Design the see-through panel of a nitrogen cabinet's door. It holds the gasket and sits in a folded steel frame that backs it from outside.

Datum: centre of the gasket rectangle, x towards the latch.

- **Frame:** flanges' inner faces at x = -303.5 and 290, heights ±150.5; inside bend radius 1.5 mm. Its window spans x = -258 to 228.5, heights ±115.
- **Gasket:** rubber, pushed in from the cabinet side along x = ±274 and heights ±132. Its barbed stem is 2.8 mm long and 4.4 mm wide. Its foot reaches 9.5 mm outwards from those lines.
- **Hinges:** M4 countersunk screws at x = -288.2, heights ±90.5 and ±115.5. The gasket's bulb passes over their heads.
- **Latch:** M3 screws at x = 244.5 and 253.5, heights ±11.9. Their heads bear on nylon washers, 3.2 x 7 x 2 mm, on the cabinet side; they thread into the brass latch, which sits on the earthed frame.

Pressure reaches 1 kPa. Surfaces stay under 1 GΩ to earth. Wiped with diluted isopropanol; 400 a year.

The gasket's stem needs an undercut to hold it, and that shapes this panel. It is clear static-dissipative PVC, 6 mm thick, routed from sheet. A dovetail groove 3 mm deep runs along each gasket line, 7 mm wide at the bottom and 3.5 mm at the mouth, so the 4.4 mm barbs snap in behind its edges. A 9 mm pocket at each corner lets the dovetail cutter in and out.

The grooves leave 3 mm of sheet, but they lie outside the window, where the steel frame backs them. Across the window, 1 kPa gives about 0.62 x 0.001 x 230² / 6² = 0.9 MPa.

The outline is 590.1 x 297.6 mm, 1.7 mm inside the flanges, so it lies flat without riding up the frame's bends. The hinge holes are countersunk to 9.2 mm. Their heads lie flush just beside the gasket's foot, and the bulb can close over them. The latch holes are plain, 3.4 mm.

Clear dissipative PVC conducts in a thin skin on each face, and the grooves cut that skin all round on the cabinet side. With the latch screws on nylon, the face inside the ring has no path to earth and misses the 1 GΩ limit. The latch's designer is therefore asked to change the four nylon washers to aluminium ones of the same 3.2 x 7 x 2 mm, bare against the skin, with sealant only in the holes.

The rim outside the ring needs a path of its own: the hinge screws' heads touch only bare PVC in their countersinks, and the flanges stand clear. Once the panel is in its frame, and before the gasket goes in, aluminium foil tape with conductive adhesive, 12 mm wide, joins the rim's skin to the top and bottom flanges. It runs from x = -290, short of the cabinet's hinge lip, to 285. It laps the rim by 6 mm, beside the gasket's foot, spans the 1.7 mm gap and goes up the flange.

The sheet is ordered with a skin of at most 100 MΩ per square. Inside the ring, the far end lies 544 / 260 = 2.1 squares away, and about 1 more is lost where the current narrows to the washers: 0.3 GΩ. The rim is worst halfway up its latch side, where it is 12.5 mm wide and 143 mm from either tape: 143 / 12.5 / 2 = 5.7 squares, or 0.6 GΩ. With the aluminium washers and the tape, both meet the limit; until the washers are changed, the face inside the ring misses it.

The model, in build123d:

```python
"""Door pane."""

from build123d import *

M3_CLEAR = 3.4
M4_CLEAR = 4.5
M4_SINK = 9.2
WIDTH = 586
WALL = 6
OUT_X = WIDTH / 2
LIP_T = 12
DOOR_X = (-305, 291.5)
DOOR_Z = 155
DOOR_H = 304
DOOR_W, DOOR_MID = DOOR_X[1] - DOOR_X[0], sum(DOOR_X) / 2
PANE_INSET, PANE_R, GROOVE_W, GROOVE_DEPTH, GROOVE_ANGLE, GROOVE_ENTRY = 3.2, 3, 7, 3, 60, 9
GASKET_W, GASKET_H = 548, 264  # along its stem
LEAF_T = 2
TIGHT_EYE = 2.44
HINGE_ZS, HINGE_PITCH = (DOOR_Z - 103, DOOR_Z + 103), 25
DOOR_LEAF_HOLE = 21.5
TAPE_T = 0.3  # foil
HINGE_X = -(OUT_X + LIP_T + TAPE_T + LEAF_T + TIGHT_EYE)
HINGE_SCREW_ZS = [z + s * HINGE_PITCH / 2 for z in HINGE_ZS for s in (-1, 1)]
LATCH_X = 240
BASE_W = 31
CHANNEL_W = 16.6
LATCH_SCREWS = [(x, s * (BASE_W + CHANNEL_W) / 4) for x in (4.5, 13.5) for s in (-1, 1)]
DOOR_BOLTS = [(HINGE_X + DOOR_LEAF_HOLE, z - DOOR_Z) for z in HINGE_SCREW_ZS]
LATCH_BOLTS = [(LATCH_X + x, z) for x, z in LATCH_SCREWS]


def outline(xs, ys, radius=0, holes=()):
    """A rectangle between two x and two y, with holes (x, y, d)."""
    with BuildSketch() as shape:
        with Locations((sum(xs) / 2, sum(ys) / 2)):
            Rectangle(xs[1] - xs[0], ys[1] - ys[0])
        if radius:
            fillet(shape.vertices(), radius)
        for x, y, d in holes:
            with Locations((x, y)):
                Circle(d / 2, mode=Mode.SUBTRACT)
    return shape.sketch


def about(size, middle=0):
    return middle - size / 2, middle + size / 2


with BuildPart() as pane:
    extrude(outline(about(DOOR_W - 2 * PANE_INSET, DOOR_MID), about(DOOR_H - 2 * PANE_INSET), PANE_R), WALL)
    for plane, apart, length in ((Plane.YZ, GASKET_H, GASKET_W), (Plane.XZ, GASKET_W, GASKET_H)):
        with BuildSketch(plane):  # dovetail groove for the gasket's stem
            with Locations(*[(x, WALL - GROOVE_DEPTH / 2) for x in about(apart)]):
                Trapezoid(GROOVE_W, GROOVE_DEPTH, GROOVE_ANGLE)
        extrude(amount=length / 2, both=True, mode=Mode.SUBTRACT)
    with Locations((0, 0, WALL)), GridLocations(GASKET_W, GASKET_H, 2, 2):
        Hole(GROOVE_ENTRY / 2, GROOVE_DEPTH)
    with Locations(*[(*p, WALL) for p in DOOR_BOLTS]):  # these heads lie flush, beside the gasket's foot
        CounterSinkHole(M4_CLEAR / 2, M4_SINK / 2, counter_sink_angle=90)
    with Locations(*LATCH_BOLTS):  # these need metal washers, to earth the skin inside the grooves
        Hole(M3_CLEAR / 2)

result = pane.part
```
